When our robot parks itself, two contacts on its nose meet sprung plates on the dock and take 4 A at 29.4 V. Design that contact.

It sits in an insulating sleeve, bore 4.1, whose outer face (z = 0, 9 across) takes the push of the dock's plate. The sleeve passes through a metal bracket whose back is at z = −18. Behind the bracket come an insulating washer 0.8 thick and an M4 ring terminal 0.8 thick, which must be clamped without relying on the plastic. Two switch plungers beside the contact reach out to z = 6 and have to trip before the contact touches. Expect rain and road dirt. 200 a year.

Brass C360 conducts well, resists rain and turns cleanly, and the part is round throughout.

The head is 8 across and 3 thick, with a 1 mm bevel. It bears on the sleeve's 9 mm face, and its front is 3 mm behind the plungers, so they trip first.

The shank is 4 across to slip into the 4.1 bore, and runs 27 back from the head. Its last 9 mm stand behind the bracket. There they take the washer (0.8), a nut (3.2), the terminal (0.8) and a second nut (3.2), 8.0 in all. The terminal is thus gripped metal to metal between two nuts, even if the plastic creeps. The M4 thread is cut on the inner 10 mm only. In turning, that end is finished while the bar behind it is still stiff, and the head is faced in a second holding.

The part in CadQuery (millimetres):

```python
"""Charging pin. The underside of its head at z = 0; M4 at its inner end."""

import cadquery as cq

NOSE_T = 8
PIN_D = 8
PIN_L = 3
SLEEVE_L = 10

PIN_SHANK = SLEEVE_L + NOSE_T + 9
PIN_SECTION = [(1.5, -PIN_SHANK), (2, 0.5 - PIN_SHANK), (2, 0), (PIN_D / 2, 0), (PIN_D / 2, PIN_L - 1), (PIN_D / 2 - 1, PIN_L)]

result = (
    cq.Workplane("XZ")
    .polyline([(0, -PIN_SHANK), *PIN_SECTION, (0, PIN_L)])
    .close()
    .revolve(360, (0, 0, 0), (0, 1, 0))
)
```
